- Carries a thick cemented doublet inside a microscope objective, as one of several cells stacked in a bore.
- All distances are from the rear rim of the cell ahead, on which this one stands; ahead means towards the specimen.
- Bore: 15 mm H6, which centres the cell.
- Cell ahead: mouth 13 mm across and 2.6 mm deep. The crown of its lens reaches to 2.4 mm ahead.
- Doublet: 11 mm h6. The front bulges at 12.69 mm radius, with its crown 2.0 mm ahead. The rim ends 8.75 mm behind and the flat rear land lies 8.9 mm behind. At least 10 mm of the front face stays clear.
- Cell behind: stands 11.5 mm behind, with a nose 12.7 mm across and 2.3 mm long reaching forwards.
- The stack carries 100 N along the axis, up to 5 mm off centre; the glass carries none.
- Dark inside, 5 to 40 °C, 20,000 a year.

The two lenses stand only 0.4 mm apart, less than a safe metal guard for each would need at a flat joint. This cell therefore reaches into the one ahead with a 12.7 mm nose, 2.3 mm long. The nose ends 0.3 mm beyond its own glass and 0.3 mm short of the mouth's floor.

The bulging front face rests on the edge of a 10.4 mm opening, which leaves more than the required 10 mm clear. An 11.02 mm pocket, 8.2 mm long, centres the doublet. Adhesive in a 0.2 mm ring gap round the rear edge holds it without clamping.

The stack's force passes from shoulder to rim through about 1.8 mm of wall beside the adhesive gap, then through the rim round a 13 mm mouth. The rim is parallel to the shoulder within 0.005 mm, because it squares the next cell. To hold that, outside, shoulder, rim, pocket and seat are turned from brass in one chucking. Black oxide absorbs stray light.

The model, in FreeCAD:

```python
"""Rear cell."""

import math
import FreeCAD as App
import Part
from FreeCAD import Vector

SHOULDER_Z = 34.3
EDGE = 0.2  # broken edges
BORE_D = 15  # centres the cells
PARFOCAL = 45
OBJECT_GAP = 12.3
FRONT_GAP = 0.4
MIDDLE_GAP = 0.4
LENS_D = 11
BEVEL = 0.15
MENISCUS_T = 4.2
MIDDLE_T = (3.4, 1.7)
REAR_R, REAR_T = (-12.69, 18.94, -13.13), (3.6, 6.5)  # crown 487704, flint 620364
REAR_CLEAR = 9
MENISCUS_Z = SHOULDER_Z - PARFOCAL + OBJECT_GAP
MIDDLE_Z = MENISCUS_Z + MENISCUS_T + FRONT_GAP
REAR_Z = MIDDLE_Z + sum(MIDDLE_T) + MIDDLE_GAP
CELL_D = BORE_D - 0.01
REAR_CELL_Z = 13.7
SINGLET_CELL_Z = 25.2
CELL_NOSE_D, CELL_NOSE_H = 12.7, 2.3  # stands proud of the glass
MOUTH_D, MOUTH_H = 13, 2.6
REAR_OPENING = 10.4
LENS_PLAY = 0.02  # in the pocket that centres a lens
WELL_W, WELL_H = 0.2, 1.2  # ring gap round a lens's rear edge, filled with elastic adhesive once the lens is seated


def sag(radius, d):
    """How far a lens face lies in front of its vertex at the diameter d."""
    return radius - math.copysign(math.sqrt(radius**2 - d**2 / 4), radius)


CELL_NOSE = [(CELL_NOSE_D - EDGE, -CELL_NOSE_H), (CELL_NOSE_D, EDGE / 2 - CELL_NOSE_H), (CELL_NOSE_D, 0)]
REAR_CELL = dict(nose=CELL_NOSE, opening=REAR_OPENING, lens_d=LENS_D, z=REAR_CELL_Z, rim_z=SINGLET_CELL_Z,
                 seat_z=REAR_Z - sag(REAR_R[0], REAR_OPENING),
                 edge_z=REAR_Z + sum(REAR_T) - sag(REAR_R[2], REAR_CLEAR) - BEVEL)


def turned(contour):
    """The solid between a contour and the axis."""
    points = [(0, contour[0][1]), *contour, (0, contour[-1][1]), (0, contour[0][1])]
    profile = Part.Face(Part.makePolygon([Vector(d / 2, 0, z) for d, z in points]))
    return profile.revolve(Vector(0, 0, 0), Vector(0, 0, 1), 360)


def cell_land(cell):
    """The outside that slides in the bore. A cell's origin is the middle of its shoulder."""
    height = cell["rim_z"] - cell["z"]
    return [(CELL_D - 2 * EDGE, 0), (CELL_D, EDGE), (CELL_D, height - EDGE), (CELL_D - 2 * EDGE, height)]


def cell_inside(cell):
    """From the rim: mouth, adhesive well, lens pocket, seat and opening."""
    height, seat = cell["rim_z"] - cell["z"], cell["seat_z"] - cell["z"]
    well, tip = cell["edge_z"] - cell["z"] - WELL_H, cell["nose"][0][1]
    well_d, pocket_d, opening = cell["lens_d"] + 2 * WELL_W, cell["lens_d"] + LENS_PLAY, cell["opening"]
    return [(MOUTH_D + 2 * EDGE, height), (MOUTH_D, height - EDGE), (MOUTH_D, height - MOUTH_H),
            (well_d, height - MOUTH_H), (well_d, well), (pocket_d, well - WELL_W), (pocket_d, seat),
            (opening, seat), (opening, tip + EDGE), (opening + 2 * EDGE, tip)]


cell = REAR_CELL

ring = turned(cell["nose"] + cell_land(cell))
ring = ring.cut(turned(cell_inside(cell)))

result = ring
Part.show(result)
```
